Eight ultraviolet lamps stand in a ring round a mast. Behind each, a mirror should send the light outward that would be lost on the mast. Datum: the mast's axis and the face of the lower lamp plate.

1. The light is at 254 nm.
2. The lamps' axes are 124 mm out, 45 degrees apart, in 32 mm sleeves.
3. The mast's two end flanges have a flat 72 mm out behind each lamp, with an M4 thread 10 mm from each lamp plate. The plates are 992 mm apart.
4. Neighbouring mirrors should meet closely but not touch.
5. The mirrors get warmer than the mast and must be free to grow.
6. Each needs a bare metal contact to the flange, for earthing.
7. The need is 2,400 a year.

Few metals reflect well at 254 nm; clean aluminium does, while stainless steel and silvered glass lose most of it. So this is nearly pure aluminium, 1050-H14, cut and bent under its film and then polished bare.

A flat strip of 0.8 mm sheet would flutter over a metre. I bend a wing forward on each side of a 34 mm back, 21 mm wide at 35 degrees, which makes a channel about 12 mm deep and stiff enough to hang by its ends. The wings stop just short of the neighbours', with a gap under 1 mm, so the eight close into a column.

The lower screw has a round hole. The upper has a slot with 2 mm of travel each way, against a growth of about 0.9 mm for 40 K. The slot works only if its screw does not clamp the sheet, or the warm mirror bows: turn the upper screw home, back it off a quarter turn and hold it with thread locker. The lower screw is tightened fully and makes the earth contact. At 989.5 mm long, the mirror stands 0.5 mm off the lower plate and 2 mm short of the upper.

The part in CadQuery (millimetres):

```python
"""Reflector.

x points outward from the flange's flat, which is 72 mm from the mast's axis; z points up, and the lower lamp plate's face is at z = 630.
"""

from math import cos, radians, sin, tan
import cadquery as cq


def sind(angle):
    return sin(radians(angle))


def cosd(angle):
    return cos(radians(angle))


CLEAR = {3: 3.4, 4: 4.5, 5: 5.5, 6: 6.6}  # ISO 273 medium clearance holes
WALL = 3  # the lower lamp plate's face lies this far under PLATFORM_Z
PLATFORM_Z = 633
CAP_Z = 1622
REFLECTOR_T, REFLECTOR_BACK, REFLECTOR_WING, REFLECTOR_ANGLE, REFLECTOR_SCREW = 0.8, 34, 21, 35, 10
REFLECTOR_PLAY = 2  # each way in its upper slot
FOOT_Z = PLATFORM_Z - WALL
REFLECTOR_HOLES = [FOOT_Z + REFLECTOR_SCREW, CAP_Z - REFLECTOR_SCREW]


def mirrored(half):
    return half + [(x, -y) for x, y in reversed(half)]


def make_reflector():
    """A shallow mirror channel behind each lamp; eight close into a column."""
    middle, back = REFLECTOR_T / 2, REFLECTOR_BACK / 2
    tip = (middle + REFLECTOR_WING * sind(REFLECTOR_ANGLE), back + REFLECTOR_WING * cosd(REFLECTOR_ANGLE))
    start = FOOT_Z + 0.5
    mitre = middle * tan(radians(REFLECTOR_ANGLE / 2))
    across = (middle * cosd(REFLECTOR_ANGLE), -middle * sind(REFLECTOR_ANGLE))
    section = mirrored([
        (REFLECTOR_T, back - mitre),
        (tip[0] + across[0], tip[1] + across[1]),
        (tip[0] - across[0], tip[1] - across[1]),
        (0, back + mitre),
    ])
    channel = (
        cq.Workplane("XY", origin=(0, 0, start))
        .polyline(section)
        .close()
        .extrude(CAP_Z - REFLECTOR_PLAY - start)
    )
    # the bends, inside and then outside
    channel = channel.edges("|Z").edges("<<X[-2]").fillet(2 * REFLECTOR_T)
    channel = channel.edges("|Z").edges("<X").fillet(3 * REFLECTOR_T)

    hole = (
        cq.Workplane("YZ", origin=(0, 0, REFLECTOR_HOLES[0]))
        .circle(CLEAR[4] / 2)
        .extrude(REFLECTOR_T)
    )
    slot = (
        cq.Workplane("YZ", origin=(0, 0, REFLECTOR_HOLES[1]))
        .slot2D(2 * REFLECTOR_PLAY + CLEAR[4], CLEAR[4], 90)
        .extrude(REFLECTOR_T)
    )
    return channel.cut(hole).cut(slot)


result = make_reflector()
```
